- Carries an upright linear module on the carriage of a horizontal beam.
- Datum: the carriage's middle; x along the beam, y up, z out from the carriage's face.
- Carriage, 144 x 136: M6 threads at x ±40 and ±62, y ±62; 5 mm dowel holes at x 0, y ±62.
- Module, 75 wide, flat back: M5 threads 9 deep at x ±20, y ±116; 5 mm dowel holes at x −20, y ±95. These threads can only be reached from the beam's side.
- The beam behind is 136 high, centred on y 0.
- The module must stand square to the beam.
- Load: module, servo and tool, 130 N, centred about 100 mm out; it moves at 2 m/s².
- 200 a year, used indoors.

The two screw patterns cross: the carriage's is wide, the module's is tall. A cross follows both. Its arms are 148 x 152 mm and its tabs are 75 mm wide, as the module is, and 256 mm from end to end. The tabs put the module's screws at y ±116, well beyond the beam's edge at 68, so a key reaches them from behind.

It is milled from 6061-T6 plate, with both faces cut parallel, because they set the module square.

Stress is no issue: 13 N m over 232 mm is 56 N at each tab, under 1 MPa at its root. The thickness of 15 mm comes from the screws. The carriage's heads are sunk 6.5 mm, since the module partly covers the inner ones, and the module's are sunk 7 mm from behind. At least 8 mm stays under every head.

Dowel holes on each face locate both neighbours, so the module can come off and go back without being set again.

The model, in CadQuery:

```python
"""Adapter."""

import math
import cadquery as cq

TABLE_X = (62, 40)
TABLE_Y = 62
Z_WIDTH = 75
Z_MOUNT, Z_MOUNT_DOWEL = (116, 20), 95  # the module's screws: y and x; its dowels: y
ADAPTER_L, ADAPTER_H, ADAPTER_T, TAB_SPAN, TAB_R = 148, 152, 15, 256, 6.5
SIDES = (-1, 1)
CLEARANCE = {3: 3.4, 4: 4.5, 5: 5.5, 6: 6.6}
HEAD_SEAT = {4: 8, 5: 10, 6: 11}
CONE = math.tan(math.radians(31)) / 2  # a 118 degree point, for each mm of diameter
LEAD_IN = 0.5
TIGHT, SLIP = 4.98, 5.03  # reamers for a 5 m6 dowel: pressed into one piece, sliding into the other


def reamed(d, depth):
    """A blind dowel hole, down from the origin."""
    r, drill = d / 2, round(d) - 0.2
    drilled = depth + 1
    return (
        cq.Workplane("XZ")
        .polyline([
            (0, 0),
            (r + LEAD_IN, 0),
            (r, -LEAD_IN),
            (r, -depth),
            (drill / 2, -depth),
            (drill / 2, -drilled),
            (0, -drilled - drill * CONE),
        ])
        .close()
        .revolve(360, (0, 0, 0), (0, 1, 0))
    )


# the plate and its tabs
part = (
    cq.Workplane("XY")
    .rect(ADAPTER_L, ADAPTER_H)
    .extrude(ADAPTER_T)
    .union(cq.Workplane("XY").rect(Z_WIDTH, TAB_SPAN).extrude(ADAPTER_T))
)
part = part.edges("|Z and (<X or >X or <Y or >Y)").fillet(3)
part = (
    part.edges("|Z")
    .edges(cq.selectors.BoxSelector(
        (-Z_WIDTH / 2 - 1, -ADAPTER_H / 2 - 1, -1),
        (Z_WIDTH / 2 + 1, ADAPTER_H / 2 + 1, ADAPTER_T + 1),
    ))
    .fillet(TAB_R)
)

# carriage screws
part = (
    part.faces(">Z")
    .workplane(origin=(0, 0, ADAPTER_T))
    .pushPoints([(i * x, j * TABLE_Y) for x in TABLE_X for i in SIDES for j in SIDES])
    .cboreHole(CLEARANCE[6], 12, 6.5)
)

# module screws
part = (
    part.faces("<Z")
    .workplane(origin=(0, 0, 0))
    .rarray(2 * Z_MOUNT[1], 2 * Z_MOUNT[0], 2, 2)
    .cboreHole(CLEARANCE[5], HEAD_SEAT[5], 7)
)

# carriage dowels, from below, and module dowels, from above
table_dowel = reamed(SLIP, 7).rotate((0, 0, 0), (1, 0, 0), 180)
module_dowel = reamed(TIGHT, 6)
for side in SIDES:
    part = part.cut(table_dowel.translate((0, side * TABLE_Y, 0)))
    part = part.cut(module_dowel.translate((-Z_MOUNT[1], side * Z_MOUNT_DOWEL, ADAPTER_T)))

result = part
```
